The forearm of a desktop robot arm holds the wrist on one side, and the motor that pitches it. Datum: wrist centre, z toward the elbow, y along the pitch axis.
- Elbow end: flange face at z = 148, 47.96 mm spigot down to 141.1, 3 mm radial dowel on +x at z = 146. Clamps grip a rim 57.4 × 2.8 mm on a 53 mm root.
- Motor: axis along y at z = 95, 70 mm flange on y = 48, 55.96 mm body back to y = 0, four M2.5 screws on 64 mm. It shifts 0.45 mm each way.
- Wrist reducer: 70 mm body, output face at y = 56, six M3 and a dowel on 40 mm.
- The wrist's 75 mm rim turns up to y = 43.7. Its 75 mm tool flange, 61.5 mm from centre, is to swing 124° each way.
- Belt, wire bridge and a cover lie beyond y = 60.
- Loads: 32 N m bending, 19 N m about pitch. 50 a year.

The motor needs a barrel, but beside the wrist there is room only for a flat arm. One A356 sand casting makes both, on cores, and ends in a flat seam at y = 60 where belt, bridge and cover are fitted.

From y = 40 to the seam the metal is left solid, because everything is cut into it. The reducer sits in a stepped pocket and bolts to a 4 mm web, with its screws driven from the belt side. The motor's counterbore is 71.2 mm and its bore 57.2 mm, which leaves 0.6 mm all round for shifting it.

The wrist's rim turns in a relief of 80 mm, 0.7 mm from its floor and 2.5 mm from its wall. Two M3 threads hold the bridge. The cover's screws enter from the casting's side, so the cover shows no heads.

In the neck, 53 over 48 mm, 32 N m gives about 7 MPa. The tool flange misses its 124°: it meets the barrel's lower end at about 120.5°, so the joint's limit must be set lower.

The part in build123d (millimetres):

```python
"""Forearm."""

import functools
import math
from collections import namedtuple
from build123d import *

SHOULDER_HEIGHT, UPPER_ARM, ELBOW_OFFSET, FOREARM, WRIST = 243.5, 200, 87, 227.6, 61.5
M3_CLEAR = 3.4
M3_HEAD_ROOM = 6
M3_DEPTH = 6.5
LEAD_IN = 0.5
PRESS = 0.02
DOWEL_D = 3
DOWEL_HOLE = 3.1
DOWEL_DEPTH = 5
Size = namedtuple("Size", "name stack brake reach cup pcd screw hole head_room grip")
LARGE, SMALL = Size("Large", 12, 15, 38, 43, 38, 4, 4.5, 7.5, 5), Size("Small", 8, 11, 26, 35.5, 40, 3, M3_CLEAR, M3_HEAD_ROOM, 5.7)
MEDIUM = LARGE._replace(name="Medium", stack=SMALL.stack, brake=SMALL.brake, reach=30)  # J3: the small motor, a flat reducer of the large size, and the large flange
FLANGE_D = 70
MOUNT_PCD = 64
CASING_D = 56
PLATE_TOP = 8
MOUNT_ANGLES = [22.5 + 45 * k for k in range(8)]
SEAT_DOWEL_ANGLE = 90
OUTPUT_D = 48
OUTPUT_PILOT = 1
OUTPUT_ANGLES, OUTPUT_DOWEL_ANGLE = [30 + 60 * k for k in range(6)], 180
NECK_L = 10
NECK_BORE = 48
NECK_ROOT_D = 53
NECK_WALL = 4.5
RIM_D = 57.4
RIM_FACE = 4.6
RIM_T = 2.8
KEY_SLOT = 3.06
KEY_SLOT_DEPTH = 3.8
TOOL_T = 10
ALONG_Y, DOWN = Rot(-90, 0, 0), Rot(180, 0, 0)
J1_SEAMS, J2_SEAMS, J3_SEAMS, J4_SEAMS, J5_SEAM, J6_SEAM, SEAM_GAP = (132.5, 171.5), (30, 53, 84), (41, 62), (-34, -85), 44, -42, 0.3
J1_SEAT, J2_SEAT, J3_SEAT = J1_SEAMS[1] - NECK_L - LARGE.reach, J2_SEAMS[2] - NECK_L - LARGE.reach, J3_SEAMS[1] - NECK_L - MEDIUM.reach
J4_SEAT, J5_SEAT, J5_MOTOR_SEAT = J4_SEAMS[1] + NECK_L + SMALL.reach, 37, 48
J6_SEAT, BELT_CENTRES = TOOL_T + SMALL.reach - WRIST, 95
SEATS = [Pos(0, 0, J1_SEAT), Pos(0, J2_SEAT, 0) * ALONG_Y, Pos(0, J3_SEAT, 0) * ALONG_Y, Pos(ELBOW_OFFSET, 0, J4_SEAT) * DOWN,
         Pos(0, J5_MOTOR_SEAT, BELT_CENTRES) * ALONG_Y, Pos(0, 0, J6_SEAT) * DOWN]
NECKS = [Pos(0, 0, J1_SEAT + LARGE.reach - SHOULDER_HEIGHT), Pos(0, J2_SEAT + LARGE.reach, 0) * ALONG_Y, Pos(0, J3_SEAT + MEDIUM.reach, UPPER_ARM) * ALONG_Y,
         Pos(0, 0, FOREARM + J4_SEAT - SMALL.reach) * DOWN, None, Pos(0, 0, TOOL_T) * DOWN]
PITCH_SEAT = Pos(0, J5_SEAT, 0) * ALONG_Y
SEAT_D, SEAT_RING = 70.2, 8
BAND_D = 78
PITCH_REACH = SMALL.reach - PLATE_TOP
PITCH_SKIRT_D, PITCH_SKIRT_H, PITCH_NOSE_ROOM_D, PITCH_RELIEF_D, PITCH_RELIEF = 71, 12, 58, 80, 0.1
PITCH_RING = 6.5
PULLEY_HUB_D = 22
COVER_SEAM = 60
MOTOR_ROOM_D = FLANGE_D + 1.2
MOTOR_BORE = CASING_D + 1.2
MOTOR_SCREW = (2.5, 7.5)
MOTOR_SCREW_ANGLES = [MOUNT_ANGLES[k] for k in (0, 3, 4, 7)]
BRIDGE_PITCH = 11
COVER_SCREW_X, COVER_GRIP, COVER_BOSS_D, COVER_SPIGOT = 23, 9, 7, 1.5
SHOULDER_END, FOREARM_END = J1_SEAMS[1] - SHOULDER_HEIGHT, FOREARM + J4_SEAMS[1]
SHOULDER_ROWS = [(39, SHOULDER_END, -39, SHOULDER_END, 39), (39, -64, -39, -62, 39), (36, -50, -39, -35, 39), (30, -43, -38, 2, 39), (28, -40, -30, 30, 39),
                 (28, -39, 0, 38, 39), (29, -39, 21, 39, 39), (J2_SEAMS[0], -39, J2_SEAMS[0], 39, 39)]
UPPER_ARM_ROWS = [(J2_SEAMS[2], 38.5, J2_SEAMS[2], -38.5, 38.5), (86, 38.5, 92, -38.5, 38.5), (90, 39, 116, -39, 38), (94, 43, 142, -20, 38), (95, 52, 150, 18, 37.5),
                  (96, 78, 152, 70, 36.5), (95, 122, 152, 130, 37), (93, 148, 148, 181, 37.5), (91, 158, 141, 223, 38), (84, 161, 112, 241, 38),
                  (71, 161.5, 79, 238.5, 38.5), (J3_SEAMS[1], 161.5, J3_SEAMS[1], 238.5, 38.5)]
FOREARM_ROWS = [(-37.8, FOREARM_END, 37.8, FOREARM_END, 37.8), (-37.8, 132, 37.8, 140, 37.8), (-40, 110, 50, 140, 38, 2.3, 2.6), (-41, 81, 66, 136, 39, 2.6, 3.5),
                (-31, 56, 77, 119, 40, 2.5, 3.6), (2, 56, 87, 101, 39.5, 2.8, 3.1), (34, 56, 87, 82, 38, 2.8, 2.4), (43, 50, 86, 54, 37.5, 2.8, 2.1),
                (43, 44, 87, 20, 37.5, 2.6, 2.1), (43, 40, 85, -19, 37.5, 2.2, 2.1), (43, 38, 69, -37.5, 37.5), (43.6, 37.5, 53, -37.5, 37.5),
                (J5_SEAM + SEAM_GAP, 37.5, J5_SEAM + SEAM_GAP, -37.5, 37.5)]
WRIST_ROWS = [(37.5, J6_SEAM, -37.5, J6_SEAM, 37.5), (37.5, -41, -37.5, -30, 37.5), (37.6, -39, -41, 8, 37.5, 2, 2.3), (38, -38, -40, 41, 37.5, 2, 2.3),
              (39, -37.6, 1, 45, 37.5, 2, 2.1), (41, -37.5, 30, 37.5, 37.5), (J5_SEAM - SEAM_GAP, -37.5, J5_SEAM - SEAM_GAP, 37.5, 37.5)]
ELBOW_UPRIGHT = [(39, J3_SEAMS[0], -39, J3_SEAMS[0], -39, 39), (39, 39, -39, 28, -39, 39), (39, 36, -42, -8, -41, 40, 2.1), (40, 34, -40, -50, -45, 38, 2.3),
                 (42, 33, 1, -50, -43, 36, 2.4), (45, 33, 38, -38, -27, 33, 2.2)]
ELBOW_ACROSS = [(48, -28, 71, 33, -36, 35), (49, -30, 115, 28, -39, 38), (49, -32, 128, 0, -39, 38.5), (49.2, -33, 124.8, -24, -37.8, 37.8),
                (49.2, J4_SEAMS[0], 124.8, J4_SEAMS[0], -37.8, 37.8)]
EVEN, FULL, MOUTH = (3.5, 3.5, 3.5), (4, 4, 3.5), (6, 6, 6)
WALLS = {"shoulder": (MOUTH, (3, 3, 3), (7, 4.5, 3.5), (8, 5, 3.5), FULL, EVEN, (3, 3, 3), MOUTH),
         "upper arm": (MOUTH, (3.5, 3.5, 3), EVEN, FULL, FULL, EVEN, EVEN, FULL, (3.5, 4, 3.5), EVEN, (3.5, 3.5, 3), MOUTH),
         "elbow": ((4, 4, 4), (4, 4, 4), (4.5, 4, 4), FULL, (5, 4, 4), (4, 4, 4), EVEN, (3.5, 3.5, 4), EVEN, EVEN, MOUTH),
         "forearm": (MOUTH, (4, 7, 3.5), (4, 9.5, 4), (3.5, 7.5, 3.5), (5.5, 4, 3.5), (7.5, 4.5, 3.5), (6.5, 4.5, 3), *[FULL] * 6),
         "wrist": (FULL,) * 7}


def around(diameter, angles):
    return [(diameter / 2 * math.cos(math.radians(a)), diameter / 2 * math.sin(math.radians(a))) for a in angles]


BRIDGE_SCREWS = [(0, (side * BRIDGE_PITCH - BELT_CENTRES) / 2) for side in (1, -1)]  # on the cover's seam, where y is the forearm's -z
COVER_SCREWS = [(side * COVER_SCREW_X, -BELT_CENTRES / 2) for side in (1, -1)]
SEAT_DOWEL = around(MOUNT_PCD, [SEAT_DOWEL_ANGLE])


def output_screws_at(size):
    return around(size.pcd, OUTPUT_ANGLES)


def output_dowel_at(size):
    return around(size.pcd, [OUTPUT_DOWEL_ANGLE])


def chamfered(points):
    """A closed outline of (r, z) corners; a third number is the chamfer at that corner."""
    out = []
    for before, here, after in zip(points[-1:] + points[:-1], points, points[1:] + points[:1]):
        if len(here) == 2:
            out.append(here)
            continue
        for other in (before, after):
            share = here[2] / math.dist(here[:2], other[:2])
            out.append((here[0] + (other[0] - here[0]) * share, here[1] + (other[1] - here[1]) * share))
    return out


def half_section(points):
    return Plane.XZ * Face(Wire.make_polygon(chamfered(points)))


def discs(points, diameter, z=0):
    return Sketch([Face(Wire.make_circle(diameter / 2, Plane((x, y, z)))) for x, y in points])


def flat_row(ay, az, by, bz, half, inner=2, outer=2):
    """A section as centre, two half axes and fullness (2 is an ellipse), for a link that is symmetric about x = 0."""
    return 0, (ay + by) / 2, (az + bz) / 2, 0, (ay - by) / 2, (az - bz) / 2, half, 0, 0, inner, outer


def upright_row(ax, ay, bx, by, z0, z1, outer=2):
    return (ax + bx) / 2, (ay + by) / 2, (z0 + z1) / 2, (ax - bx) / 2, (ay - by) / 2, 0, 0, 0, (z1 - z0) / 2, 2, outer


def across_row(ax, az, bx, bz, y0, y1):
    return (ax + bx) / 2, (y0 + y1) / 2, (az + bz) / 2, 0, (y1 - y0) / 2, 0, (bx - ax) / 2, 0, (bz - az) / 2, 2, 2


LINK_ROWS = {"shoulder": [flat_row(*r) for r in SHOULDER_ROWS], "upper arm": [flat_row(*r) for r in UPPER_ARM_ROWS],
             "elbow": [upright_row(*r) for r in ELBOW_UPRIGHT] + [across_row(*r) for r in ELBOW_ACROSS],
             "forearm": [flat_row(*r) for r in FOREARM_ROWS], "wrist": [flat_row(*r) for r in WRIST_ROWS]}
SECTION_POINTS, SECTION_STEP = 48, 4


def section_at(rows, t):
    """The outline at t (0 to 1) of the smooth body that the rows control, as a cubic B-spline does."""
    spans = len(rows) - 3
    knots, t = [0, 0, 0, *range(spans + 1), spans, spans, spans], t * spans
    first = min(int(t), spans - 1)
    mix = rows[first:first + 4]
    for level in (1, 2, 3):
        shares = [(t - knots[first + j + level]) / (knots[first + j + 4] - knots[first + j + level]) for j in range(4 - level)]
        mix = [[p + (q - p) * s for p, q in zip(a, b)] for a, b, s in zip(mix, mix[1:], shares)]
    row, points = mix[0], []
    for u, v in around(2, [360 * k / SECTION_POINTS for k in range(SECTION_POINTS)]):
        power = row[9] if u > 0 else row[10]
        points.append(Vector(row[:3]) + (Vector(row[3:6]) * u + Vector(row[6:9]) * v) / (abs(u) ** power + abs(v) ** power) ** (1 / power))
    return points


def inset(row, inner, outer, flank):
    centre, across, side = Vector(row[:3]), Vector(row[3:6]), Vector(row[6:9])
    return (*(centre + across.normalized() * (outer - inner) / 2), *(across - across.normalized() * (inner + outer) / 2), *(side - side.normalized() * flank), *row[9:])


def outlines(link, walls=0):
    """Outlines at even steps along a link, inside its skin by one wall, or by walls given row by row."""
    rows, fine = LINK_ROWS[link], 100
    rows = [inset(row, *(walls[k] if isinstance(walls, tuple) else [walls] * 3)) for k, row in enumerate(rows)]
    rings, run = [section_at(rows, k / fine) for k in range(fine + 1)], [0]
    for a, b in zip(rings, rings[1:]):
        run.append(run[-1] + sum((q - p).length for p, q in zip(a, b)) / SECTION_POINTS)
    count, out = round(run[-1] / SECTION_STEP), []
    for step in range(count + 1):
        s = run[-1] * step / count
        k = min(sum(r <= s for r in run) - 1, fine - 1)
        out.append(section_at(rows, min((k + (s - run[k]) / (run[k + 1] - run[k])) / fine, 1)))
    return out


def through(rings, tolerance):
    """One smooth face through closed rings of points."""
    return Face.make_surface_from_array_of_points([ring + ring[:1] for ring in rings], tol=tolerance, min_deg=3, max_deg=5)


def rims(face):
    return [Wire([edge]) for edge in face.edges() if (edge @ 0 - edge @ 1).length < 1e-5]


@functools.cache
def skin(link, walls=0):
    """A link's outer body, lofted through its outlines; with walls, the room inside it."""
    side = through(outlines(link, walls), 0.05)
    return Solid(Shell([side, *map(Face, rims(side))]))


def slab(x=(-200, 200), y=(-200, 200), z=(-300, 300)):
    return Solid.make_box(x[1] - x[0], y[1] - y[0], z[1] - z[0], Plane((x[0], y[0], z[0])))


def barrel(diameter, z0, z1):
    return Solid.make_cylinder(diameter / 2, z1 - z0, Plane((0, 0, z0)))


def seat_room(mouth, seat_d=SEAT_D, bore=CASING_D, depth=SEAT_RING + 4, angles=MOUNT_ANGLES, screw=(3, M3_DEPTH), dowel=True):
    """What is cut for a cartridge: counterbore from the mouth to the seat, pilot bore, tapped holes, and the seat of the dowel that clocks it."""
    with BuildPart() as room:
        revolve(half_section([(0, mouth + 1), (seat_d / 2 + 0.3, mouth + 1), (seat_d / 2 + 0.3, mouth), (seat_d / 2, mouth - 0.3), (seat_d / 2, 0),
                              (bore / 2, 0, LEAD_IN), (bore / 2, -depth), (0, -depth)]), Axis.Z)
        extrude(discs(around(MOUNT_PCD, angles), screw[0]), -screw[1])
        if dowel:
            extrude(discs(SEAT_DOWEL, DOWEL_D - PRESS), -DOWEL_DEPTH)
    return room.part


def neck(joint):
    """A link's end: the rim that the clamps grip, and the root behind it."""
    with BuildPart() as stub:
        revolve(half_section([(0, RIM_FACE), (RIM_D / 2, RIM_FACE), (RIM_D / 2, RIM_FACE + RIM_T), (NECK_ROOT_D / 2, RIM_FACE + RIM_T), (NECK_ROOT_D / 2, NECK_L), (0, NECK_L)]), Axis.Z)
    return NECKS[joint] * stub.part


def neck_bore(joint):
    """What is cut for an output flange: the bore for its spigot, and the slot for its dowel."""
    mouth, end = NECK_BORE / 2 + LEAD_IN, NECK_L + NECK_WALL + 1
    with BuildPart() as room:
        revolve(half_section([(0, 0), (mouth, 0), (mouth, RIM_FACE), (NECK_BORE / 2, RIM_FACE + LEAD_IN), (NECK_BORE / 2, end), (0, end)]), Axis.Z)
        add(slab((0, RIM_D), (-KEY_SLOT / 2, KEY_SLOT / 2), (0, RIM_FACE + KEY_SLOT_DEPTH)))
    return NECKS[joint] * room.part


@functools.cache
def link_room(link):
    """The cored hollow, which stops short of the rings that take a cartridge's screws, and of the walls behind the necks"""
    rings = {"shoulder": [slab(z=(-100, SHOULDER_END + NECK_WALL)), slab(y=(J2_SEAT - SEAT_RING, 60), z=(-BAND_D / 2, 60))],
             "upper arm": [slab(y=(0, J2_SEAMS[2] + NECK_WALL), z=(-60, 60)), slab(y=(0, J3_SEAMS[1] + NECK_WALL))],
             "elbow": [slab(x=(-60, 39), y=(J3_SEAT - SEAT_RING, 60))], "forearm": [slab(y=(J5_MOTOR_SEAT - SEAT_RING, 120)), slab(z=(FOREARM_END - NECK_WALL, 200))],
             "wrist": [slab(z=(-60, J6_SEAT + SEAT_RING)), slab(y=(J5_SEAT - PITCH_RING, 60))]}
    with BuildPart() as room:
        add(skin(link, WALLS[link]))
        for ring in rings[link]:
            add(ring, mode=Mode.SUBTRACT)
    return room.part


on_seam, web = Pos(0, COVER_SEAM, 0) * ALONG_Y, PITCH_REACH + OUTPUT_PILOT
with BuildPart() as forearm:
    add([skin("forearm"), neck(3)])
    split(bisect_by=Plane.XZ.offset(-COVER_SEAM), keep=Keep.TOP)
    add(link_room("forearm"), mode=Mode.SUBTRACT)
    add([neck_bore(3), SEATS[4] * seat_room(COVER_SEAM - J5_MOTOR_SEAT, MOTOR_ROOM_D, MOTOR_BORE, angles=MOTOR_SCREW_ANGLES, screw=MOTOR_SCREW, dowel=False)], mode=Mode.SUBTRACT)
    add(PITCH_SEAT * barrel(PITCH_RELIEF_D, 0, J5_SEAM + SEAM_GAP + PITCH_RELIEF - J5_SEAT), mode=Mode.SUBTRACT)  # the wrist's rim turns in this relief, 0.7 from its floor and 2.5 from its wall
    # room for the J5 reducer, whose output ring bolts to the web
    revolve(PITCH_SEAT * half_section([(0, 0), (PITCH_SKIRT_D / 2, 0), (PITCH_SKIRT_D / 2, PITCH_SKIRT_H), (PITCH_NOSE_ROOM_D / 2, PITCH_SKIRT_H),
                                       (PITCH_NOSE_ROOM_D / 2, PITCH_REACH), (OUTPUT_D / 2, PITCH_REACH, 0.3), (OUTPUT_D / 2, web), (PULLEY_HUB_D / 2 + 1, web),
                                       (PULLEY_HUB_D / 2 + 1, 30), (0, 30)]), Axis.Y, mode=Mode.SUBTRACT)
    extrude(on_seam * discs(output_screws_at(SMALL), M3_CLEAR), -6, mode=Mode.SUBTRACT)
    extrude(on_seam * discs(output_dowel_at(SMALL), DOWEL_HOLE), -6, mode=Mode.SUBTRACT)
    extrude(on_seam * discs(BRIDGE_SCREWS, 3), -M3_DEPTH, mode=Mode.SUBTRACT)
    extrude(on_seam * discs(COVER_SCREWS, COVER_BOSS_D + 1), -COVER_SPIGOT, mode=Mode.SUBTRACT)
    extrude(on_seam * discs(COVER_SCREWS, M3_CLEAR), -COVER_GRIP, mode=Mode.SUBTRACT)
    extrude(on_seam * discs(COVER_SCREWS, M3_HEAD_ROOM, -COVER_GRIP), -12, mode=Mode.SUBTRACT)

result = forearm.part
```
